For transport, each of two slides is screwed to the part it runs over. At each lock a 2 mm gap is left between the slide and the fixed face below, and the M4 lock screw must not bend the slide by pulling that gap shut. Design the packer. On the upper slide the gap is open all round. On the lower one it lies in a pocket, with two walls at right angles, each 11 mm from the screw's axis, and a 5 mm radius in the corner between them. When the stage is in use, packer and screw are stowed on top of the slide in an M4 hole, and must be easy to see and to pick up with gloves. Two per stage, 40 a year.

The packer has to slip in by hand and still take up the gap, so it is 1.9 mm thick: the screw can draw the slide down by only 0.1 mm. That is a flat sheet part, laser-cut from 5052-H32 and anodised red so that a forgotten one shows. One 4.5 mm hole in the middle takes the M4 lock screw, which also holds the tab when stowed.

I make it 31 x 19 mm with 1.5 mm corners, large enough for a gloved hand. That suits the open gap on the upper slide. It does not suit the pocket: half the width is 9.5 mm and clears a wall at 11 mm, but half the length is 15.5 mm and overruns the other wall by 4.5 mm. For the lower slide this tab misses its brief, and has to be cut to 19 mm long, which also clears the rounded corner.

The part in OpenSCAD (millimetres):

```openscad
// Transit tab.

$fn = 96;

M4_CLEARANCE = 4.5;
TAB_L = 31;
TAB_W = 19;
TAB_T = 1.9;
CORNER_R = 1.5;
eps = 0.01;

module tab() {
    difference() {
        linear_extrude(TAB_T)
            offset(r = CORNER_R)
                square([TAB_L - 2 * CORNER_R, TAB_W - 2 * CORNER_R], center = true);
        translate([0, 0, -eps])
            cylinder(d = M4_CLEARANCE, h = TAB_T + 2 * eps);
    }
}

tab();
```
